- The grip on a small handwheel that cranks a milling machine's rotary table. It must turn freely on its axle, so that it stays still in the fingers while the wheel goes round.
- Datum: the 16 mm collar at the axle's root.
- Axle: steel, 10 mm diameter, 40 mm long from the collar.
- On the axle's end: a washer 12 mm across and 1.6 thick, then an M6 cap screw with a head 10 mm across and 6 high, tightened with a hex key from the free end. They keep the grip on, and the hand should not feel them.
- Nothing limits the room outward or sideways.
- Hand force up to 120 N across the axle in a full cut, as an estimate.
- Handled daily with cutting oil and chips about.
- 1,500 needed a year.

Oily fingers need a shape that they can't slide off, so the grip swells from 14 mm at the neck to about 18.7 mm and narrows again to 17 mm at the free end. A large blend joins the two tapers without a ridge. It is 66 mm long.

It is drilled and turned from free-cutting steel bar in one chucking, which keeps the bore in line with the outside, and then satin chromed.

The 10.2 mm bore runs on the 10 mm axle with 0.2 mm of play. At 120 N the pressure is only 120 / (10 × 39.6) = 0.3 MPa, so no bush is needed. The bore is 39.6 mm long against the axle's 40, and this 0.4 mm of end float lets the screw clamp its washer to the axle without gripping the handle.

From there a 13.5 mm well opens to the free end. It clears the 12 mm washer and keeps the screw's head more than 18 mm below the end, away from the palm.

CAD program (FreeCAD, mm):

```python
"""Handle."""

import math

import FreeCAD as App
import Part
from FreeCAD import Vector

GRIP_L, GRIP_NECK_D, GRIP_D, GRIP_BELLY, GRIP_BLEND, GRIP_END_D, GRIP_END_R, GRIP_GAP = 66, 14, 19, 28, 120, 17, 0.8, 0.2
AXLE_L = 40
GRIP_BORE = 10.2
GRIP_WELL_D = 13.5
GRIP_WELL_Z = AXLE_L - 2 * GRIP_GAP
GRIP_OUTSIDE = [(GRIP_NECK_D, 0), (GRIP_D, GRIP_BELLY), (GRIP_END_D, GRIP_L)]


def corner_arc(before, corner, after, radius):
    """Start, middle and end of the arc that rounds a corner."""
    u = (before - corner).normalize()
    v = (after - corner).normalize()
    half = u.getAngle(v) / 2
    inward = (u + v).normalize()
    reach = radius / math.tan(half)
    middle = corner + inward * (radius / math.sin(half) - radius)
    return corner + u * reach, middle, corner + v * reach


def handle_section():
    neck, belly, end = [Vector(d / 2, 0, z) for d, z in GRIP_OUTSIDE]
    bottom, top = Vector(0, 0, 0), Vector(0, 0, GRIP_L)
    blend = corner_arc(neck, belly, end, GRIP_BLEND)
    rim = corner_arc(belly, end, top, GRIP_END_R)
    edges = [
        Part.LineSegment(bottom, neck),
        Part.LineSegment(neck, blend[0]),
        Part.Arc(*blend),
        Part.LineSegment(blend[2], rim[0]),
        Part.Arc(*rim),
        Part.LineSegment(rim[2], top),
        Part.LineSegment(top, bottom),
    ]
    return Part.Face(Part.Wire([e.toShape() for e in edges]))


handle = handle_section().revolve(Vector(0, 0, 0), Vector(0, 0, 1), 360)
handle = handle.cut(Part.makeCylinder(GRIP_BORE / 2, GRIP_L))
handle = handle.cut(Part.makeCylinder(GRIP_WELL_D / 2, GRIP_L - GRIP_WELL_Z, Vector(0, 0, GRIP_WELL_Z)))

result = handle
Part.show(result)
```
